When a shifter's trigger frees its ratchet, a second pawl must catch it part of the way back, so that one pull gives one gear. Design that pawl; 300,000 a year.

Positions are from the ratchet's axis, angles anticlockwise from above.
- It turns on a fixed 2.85 mm pin, 15.2 mm out at 254 degrees, with 1.7 mm of height.
- It stops a tooth at 222 degrees. The ratchet is 1.5 mm thick with tips at 11.7 mm radius, and pushes anticlockwise with about 150 N, plus the shock of the catch.
- A 3.1 mm wide slot in the trigger guides it, in a plate 2.8 to 4.3 mm below the ratchet's underside. The guided point is 14.5 mm out at 211 degrees with the pawl in; at rest the pawl is rocked out by 11.5 degrees.
- Little of the load may reach the trigger, and the pawl must slip out under load when drawn. Greased; friction up to about 0.25.
- In top gear a finger of the ratchet stops against it, 3.1 mm from the pin's centre, with 322 N.

The face angle decides this piece. A face square to the pin would hold safely but resist being drawn out under load; a steep one would push back on the trigger. It slopes by 14 degrees, the friction angle at 0.25, so at that friction the two effects nearly cancel. With good grease, at about 0.1, some 22 N of the 150 N still pushes the nose out, and the trigger's slot must hold it in. The face also curves, so its slope grows toward the nose and the tooth helps the pawl out.

Driven in, the nose stands just over 0.8 mm inside the tooth tips. Play takes some of that, so the catch needs testing on worst-case samples.

A 3 mm stud, 4.2 mm long, runs in the trigger's slot, with a 0.5 mm fillet at its root. Stud and 1.5 mm thick pawl are one metal injection moulding in 16MnCr5, case hardened against wear.

The eye round the 3 mm bore has a 3.1 mm radius. It serves as the end stop for the ratchet's finger and passes that push straight into the pin.

The part in FreeCAD (millimetres):

```python
"""Catch pawl. Stops the ratchet half a step on. Its face slopes by about the friction angle, so that it hardly loads the trigger,
and more toward the nose, so that the tooth helps it out.
Drawn at rest, rocked out, with its pin's axis as the z axis; z = 0 is its underside, level with the ratchet's."""

import math
import FreeCAD as App
import Part
from FreeCAD import Vector

PLAY = 0.1
PLATE = 1.5
RATCHET_Z = -0.4
TRIGGER_Z = -4.7
PIN_R = 15.2
PIN_ANGLES = (161, 254)
PIN_D = 3
TIP_R = 11.7
TOOTH_EDGE = 0.4
NOSE_R = 0.3
EYE_R, STUD_R, STUD_ANGLES, STUD_D, STUD_RIM = 3.1, 14.5, (128, 211), 3, 2.5  # each pawl's stud, with its nose in the teeth
CATCH_ANGLE, CATCH_DEPTH, CATCH_SLOPE, CATCH_CURVE, CATCH_ROCK = 222, 1.3, 14, 0.4, 11.5


def rotated(vector, angle):
    c, s = math.cos(math.radians(angle)), math.sin(math.radians(angle))
    return Vector(vector.x * c - vector.y * s, vector.x * s + vector.y * c, 0)


def polar(radius, angle, aside=0):
    return rotated(Vector(radius, aside, 0), angle)


def belt(*wheels):
    """The outline of a belt that runs anticlockwise round wheels (centre, radius); a negative radius makes a hollow."""
    pairs = list(zip(wheels, wheels[1:] + wheels[:1]))
    normals = [math.degrees(math.atan2((b - a).y, (b - a).x) - math.acos(round((ra - rb) / (b - a).Length, 12))) for (a, ra), (b, rb) in pairs]
    edges = []
    for k, ((a, ra), (b, rb)) in enumerate(pairs):
        turn = (normals[k] - normals[k - 1]) % 360 - 360 * (ra < 0)
        start, middle, leaves = (a + polar(ra, normals[k] - turn * share) for share in (1, 0.5, 0))
        edges.append(Part.Arc(start, middle, leaves).toShape())
        lands = b + polar(rb, normals[k])
        if (lands - leaves).Length > 1e-6:
            edges.append(Part.LineSegment(leaves, lands).toShape())
    return Part.Wire(edges)


def wheel_on(wheel, toward, radius):
    """A wheel that touches another one, on the side toward a point: from within, or from without if it is a hollow."""
    return wheel[0] + (toward - wheel[0]).normalize() * (wheel[1] - radius), radius


def pawl_nose(pivot, angle, depth, slope=0, share=1):
    """Tip, face and throat of a nose that stops a tooth at this angle. The tooth pushes at a slope past the pivot;
    the face is an arc whose centre lies a share of the way there."""
    tooth = polar(TIP_R - TOOTH_EDGE, angle, -TOOTH_EDGE)
    reach = rotated(pivot - tooth, -slope) * share
    face, outward = (tooth + reach, reach.Length - TOOTH_EDGE - PLAY / 2), rotated(reach, -90).normalize()
    flank = depth - TOOTH_EDGE * (1 - math.sin(math.radians(slope))) - NOSE_R
    return [wheel_on(face, tooth - outward * flank, NOSE_R), face, wheel_on(face, tooth + outward * 0.3, -0.6)]


pin = polar(PIN_R, PIN_ANGLES[1])
stud = rotated(polar(STUD_R, STUD_ANGLES[1]) - pin, CATCH_ROCK)  # at rest, from the pin

wheels = [*pawl_nose(pin, CATCH_ANGLE, CATCH_DEPTH, CATCH_SLOPE, CATCH_CURVE), (polar(STUD_R, STUD_ANGLES[1]), STUD_RIM),
          (pin, EYE_R), (polar(TIP_R - 1.1, CATCH_ANGLE + 15), -1.5)]

outline = belt(*[(rotated(c - pin, CATCH_ROCK), r) for c, r in wheels])
pawl = Part.Face(outline).extrude(Vector(0, 0, PLATE))
pawl = pawl.cut(Part.makeCylinder(PIN_D / 2, PLATE + 2, Vector(0, 0, -1)))
pawl = pawl.fuse(Part.makeCylinder(STUD_D / 2, RATCHET_Z - PLAY - TRIGGER_Z, stud, Vector(0, 0, -1)))

# the root of the stud
root = min(pawl.Edges, key=lambda edge: (edge.CenterOfMass - stud).Length)
result = pawl.makeFillet(0.5, [root])
Part.show(result)
```
